- Covers an 85 mm square outdoor junction box and carries its gasket and four captive fasteners.
- Datum: centre of the lid's lower edge, z up. The base's ledge lies at z = -0.9.
- Base rim: tip at z = 4.4, on a line 39.4 mm from centre that passes 7.2 mm inboard of each fastener axis. It spreads to 1.1 mm outside that line at z = 0.
- Gasket: 3.3 x 4.2 mm, fused in above the rim, from 1.5 mm outside the line to 1.8 mm inside; its top is at z = 7.4.
- Fasteners at x, y = ±35.2: collar 11 mm across bearing at z = 8.4, widening to 12.5 mm under the head; 8 mm shank, flared to 8.6 mm over the 3 mm below the collar; 6.4 mm neck from z = -8.2 to -6.8, with four nibs to radius 3.8; two lugs, radius 5.3, 40 degrees wide. They turn 90 degrees clockwise to lock. Each 13.5 mm head has a pointer, which when open stands 225 degrees anticlockwise from the direction of the box's corner.
- Base towers: bore radius 5.6, free down to z = -9.8.
- Base walls, inside: a rib at the middle of each reaches in to 37.1 mm from centre, up to z = 1.4; cable membranes reach in to 37.2 mm, up to z = -2.1.
- Loads: 38 N down at each fastener; 250 N on the middle.
- IP66, -25 to +60 C, sun. 500,000 a year.
- The box encloses 400 V; its plastic must pass a 750 C glow wire.

The lid must stay flat over its gasket with only its corners held, and carry a man's push in the middle. It is moulded in a UV-stable PP impact copolymer that passes a 750 C glow wire and fuses to a TPE gasket, with a straight pull and a central gate for even shrinkage.

A flat 2 mm top would see about 85 MPa under 250 N, against a yield near 25, so the middle is a dome that rises about 9 mm, 3.5 mm thick throughout. With a 2 mm crown, first yield is estimated at 255 N, but only at 23 C: at +60 C the PP yields near 14 MPa, and such a dome at about 140 N, which misses the 250 N by over 40%. At 3.5 mm the estimate at +60 C is about 300 N, and needs a test. An inner wall, 1.4 mm thick and 11 mm deep, keeps the sides from bowing off the rim. It stands 1.3 mm clear of the gasket, which needs room to bulge.

Beside each fastener's shank hang two 8 mm fingers. Their barbs reach 0.6 mm behind the shank, and notches in them click over the nibs. Slits 46 degrees wide let the lugs through. Wide and narrow ticks on top mark open and locked.

The part in FreeCAD (millimetres):

```python
"""Lid, with z = 0 at its lower edge; LEDGE, BORDER and HEIGHT are measured from the box's underside."""

from math import asin, atan, cos, degrees, radians, sin, sqrt, tan

import FreeCAD as App
import Part
from FreeCAD import Vector

SIDE, HEIGHT, CORNER_R = 85, 51, 7.3
CORNER = SIDE / 2 - CORNER_R  # x and y of each fastener's axis
LEDGE, SEAM, BORDER = 31.7, 0.9, 42  # the base's shoulder, the gap above it, the lid's flat top
DRAFT = 0.5
SEAL_HALF, SEAL_CORNER_R, SEAL_BEND_R = 39.4, 7.2, 3
GASKET_OUT = 1.5
GASKET_IN = 1.8
GASKET_T = 4.2
BULGE = 1.3  # free room along the gasket's inner side
GIRDER_T, GIRDER_H, GIRDER_R = 1.4, 11, 0.5  # an inner wall that keeps the lid's sides from bowing off the rim
LID_Z = LEDGE + SEAM
LID_H, LID_DRAFT, LID_EDGE_R = BORDER - LID_Z, 1.5, 0.5
DOME_D, LINE_W, LINE_H = 77, 0.8, 0.25
MARK_AT, MARK_L, MARK_DEPTH, OPEN_MARK_W, LOCKED_MARK_W = 9, 2.2, 0.2, 1.1, 0.5
LID_WALL, DOME_T, DOME_ROOM_D = 2, 3.5, 69  # the dome is thicker, for a man's push at +60 C
RELIEF_AT, RELIEF_D = 7.3, 1.6  # against sink beside each fastener
FINGER_R, FINGER_W, FINGER_L, FINGER_TAPER = 5.4, 5.5, 8, 2.5  # two springs below each fastener's bore
BARB, BARB_LAND, BARB_LEAD, SLIT_ARC = 0.6, 1, 1.3, 46
CEILING = LID_H - LID_WALL
POINTER_ANGLE = 225
COLLAR_D, COLLAR_FOOT_D, COLLAR_H = 12.5, 11, 1  # it bears on the lid
FLARE_D, FLARE_H = 8.6, 3  # the shank widens below its collar
SHANK_D = 8
CORE_D = 4.6
LUG_R = 5.3
NIB, NIB_R, NIB_AT, NIB_PLAY = 2, 0.4, 2.55, 0.05  # four on the neck click into the barbs at both marks
PLAY = 0.2  # a side
BORE_R, BARB_R, SLIT_R = SHANK_D / 2 + PLAY, SHANK_D / 2 - BARB, LUG_R + PLAY
TURN = 90
ORIGIN, UP = Vector(0, 0, 0), Vector(0, 0, 1)
CORNERS = [
    App.Placement(ORIGIN, App.Rotation(UP, angle))
    * App.Placement(Vector(CORNER * sqrt(2), 0, 0), App.Rotation())
    for angle in (45, 135, 225, 315)
]


def lean(height, angle=DRAFT):
    return height * tan(radians(angle))


def loft(start, end):
    return Part.makeLoft([start, end], True)


def at_corners(shape):
    return [shape.transformed(corner.toMatrix()) for corner in CORNERS]


def outline(steps, z):
    """A closed wire at z; each step holds a line's end, or an arc's middle and end."""
    edges = []
    start = Vector(*steps[-1][-1], z)
    for step in steps:
        points = [start] + [Vector(x, y, z) for x, y in step]
        curve = Part.Arc(*points) if len(points) == 3 else Part.LineSegment(*points)
        edges.append(curve.toShape())
        start = points[-1]
    return Part.Wire(edges)


def four_sided(steps, z):
    """A closed wire at z that repeats the steps of one side and corner all round."""
    return outline(
        [
            [(c * x - d * y, d * x + c * y) for x, y in step]
            for c, d in ((1, 0), (0, 1), (-1, 0), (0, -1))
            for step in steps
        ],
        z,
    )


def lid_outline(inset, z):
    half, r = SIDE / 2 - inset, CORNER_R - inset
    middle = CORNER + r * sqrt(0.5)
    return four_sided([[(half, CORNER)], [(middle, middle), (CORNER, half)]], z)


def seal_outline(out, z, bend=0):
    """All that lies within the seal line, grown by out, as a wire at z."""
    half, r = SEAL_HALF + out, SEAL_CORNER_R - out
    s = sqrt(0.5)
    hollow = CORNER - r * s  # the middle of the arc round a fastener
    if half > CORNER:
        edge = CORNER - r
        start = edge - bend
        cut = bend * (1 - s)
        steps = [
            [(half, start)],
            [(half - cut, edge - cut), (half - bend, edge)],
            [(CORNER, edge)],
            [(hollow, hollow), (edge, CORNER)],
            [(edge, half - bend)],
            [(edge - cut, half - cut), (start, half)],
        ]
    else:
        # The side runs straight into the arc
        start = CORNER - sqrt(r**2 - (CORNER - half) ** 2)
        steps = [[(half, start)], [(hollow, hollow), (start, half)]]
    return four_sided(steps, z)


def notch(r, inset, z):
    """The outline of an opening that passes one of a fastener's lugs, with its sides moved in by inset."""
    half_arc = radians(SLIT_ARC / 2)
    y = CORE_D / 2
    x = y * tan(half_arc) - inset / cos(half_arc)
    end = half_arc - atan(inset / sqrt(r**2 - inset**2))
    return outline(
        [
            [(r * sin(end), r * cos(end))],
            [(0, r), (-r * sin(end), r * cos(end))],
            [(-x, y)],
            [(x, y)],
        ],
        z,
    )


def finger_outline(inset, z):
    r, w = FINGER_R - inset, FINGER_W / 2 - inset
    x = sqrt(r**2 - w**2)
    return outline([[(x, -w)], [(r, 0), (x, w)], [(-x, w)], [(-r, 0), (-x, -w)]], z)


def dome(d, z, top):
    """A dome that stands at z."""
    rise = top - z
    r = ((d / 2) ** 2 + rise**2) / (2 * rise)
    return Part.makeSphere(r, Vector(0, 0, top - r), UP, degrees(asin(1 - rise / r)), 90, 360)


def lid_bore():
    """The recess for a fastener's collar, its bore with two notched barbs, and the slits for its lugs."""
    end, seat = -FINGER_L, LID_H - COLLAR_H
    # Revolved from the YZ plane, so that the bore's seam falls within a slit
    profile = Part.makePolygon([
        Vector(0, r, z)
        for r, z in (
            (0, end), (BORE_R, end), (BORE_R + lean(seat - end), seat - FLARE_H), (FLARE_D / 2 + PLAY, seat),
            (COLLAR_FOOT_D / 2 + PLAY, seat), (COLLAR_D / 2 + PLAY, LID_H), (0, LID_H), (0, end),
        )
    ])
    bore = Part.Face(profile).revolve(ORIGIN, UP, 360)
    profile = Part.makePolygon([
        Vector(x, -BORE_R, z)
        for x, z in (
            (BARB_R, end), (BARB_R + 2 * BARB, end),
            (BARB_R + 2 * BARB, end + BARB_LAND + 2 * BARB_LEAD), (BARB_R, end + BARB_LAND),
            (BARB_R, end),
        )
    ])
    barb = Part.Face(profile).extrude(Vector(0, 2 * BORE_R, 0))
    nib = NIB + 2 * NIB_PLAY
    post = Part.makeBox(nib, nib, FINGER_L, Vector(-nib / 2, -nib / 2, end))
    post = post.makeFillet(NIB_R, [edge for edge in post.Edges if edge.BoundBox.ZLength > 1])
    post = post.rotated(ORIGIN, UP, 45)
    slit = loft(notch(SLIT_R + lean(LID_H), 0, LID_H), notch(SLIT_R, lean(LID_H), 0))
    return bore.cut([barb, barb.mirror(ORIGIN, Vector(1, 0, 0))]).fuse([
        post.translated(Vector(NIB_AT, 0, 0)),
        post.translated(Vector(-NIB_AT, 0, 0)),
        slit,
        slit.rotated(ORIGIN, UP, 180),
    ])


top, girder = HEIGHT - LID_Z, -GASKET_IN - BULGE
lid = loft(lid_outline(0, 0), lid_outline(lean(LID_H, LID_DRAFT), LID_H))
lid = lid.makeFillet(LID_EDGE_R, [edge for edge in lid.Edges if edge.BoundBox.ZMin > LID_H / 2])

# Dome, crossed by two fine raised lines
cross = Part.makeBox(SIDE, LINE_W, top, Vector(-SIDE / 2, -LINE_W / 2, LID_H)).fuse(
    Part.makeBox(LINE_W, SIDE, top, Vector(-LINE_W / 2, -SIDE / 2, LID_H))
)
lid = lid.fuse(dome(DOME_D, LID_H, top - LINE_H))
# Turned to keep the sphere's seam off the lines
lid = lid.fuse(dome(DOME_D + 4 * LINE_H, LID_H, top).rotated(ORIGIN, UP, 45).common(cross))

# The skirt follows the rim; the gasket lies between it and the girder
skirt = GASKET_OUT + lean(CEILING - GASKET_T)
skirt_top = skirt - lean(CEILING)
lid = lid.cut(loft(
    seal_outline(skirt, 0, SEAL_BEND_R + skirt),
    seal_outline(skirt_top, CEILING, SEAL_BEND_R + skirt_top),
))
relief = Part.makeCone(RELIEF_D / 2, RELIEF_D / 2 - lean(CEILING), CEILING)
for side in (-1, 1):
    lid = lid.cut(at_corners(relief.translated(Vector(0, side * RELIEF_AT, 0))))

thinning = lean(GIRDER_H)
girder_outside = loft(
    seal_outline(girder, CEILING, GIRDER_R),
    seal_outline(girder - thinning, CEILING - GIRDER_H, GIRDER_R - thinning),
)
girder_inside = loft(
    seal_outline(girder - GIRDER_T, CEILING),
    seal_outline(girder - GIRDER_T + thinning, CEILING - GIRDER_H),
)
lid = lid.fuse(girder_outside.cut(girder_inside))
lid = lid.cut(dome(DOME_ROOM_D, CEILING, top - LINE_H - DOME_T))

# Two barbed fingers keep each fastener captive, and hold it at either mark
fingers = loft(finger_outline(0, 0), finger_outline(lean(FINGER_L, FINGER_TAPER), -FINGER_L))
lid = lid.fuse(at_corners(fingers))
lid = lid.cut(at_corners(lid_bore()))

# The ticks that each pointer is read by: wide for open, narrow for locked
for angle, width in ((POINTER_ANGLE, OPEN_MARK_W), (POINTER_ANGLE - TURN, LOCKED_MARK_W)):
    r = width / 2
    near, far = MARK_AT - MARK_L / 2, MARK_AT + MARK_L / 2
    slot = outline(
        [[(far - r, -r)], [(far, 0), (far - r, r)], [(near + r, r)], [(near, 0), (near + r, -r)]],
        LID_H - MARK_DEPTH,
    )
    tick = Part.Face(slot).extrude(Vector(0, 0, MARK_DEPTH)).rotated(ORIGIN, UP, angle)
    lid = lid.cut(at_corners(tick))

result = lid
Part.show(result)
```
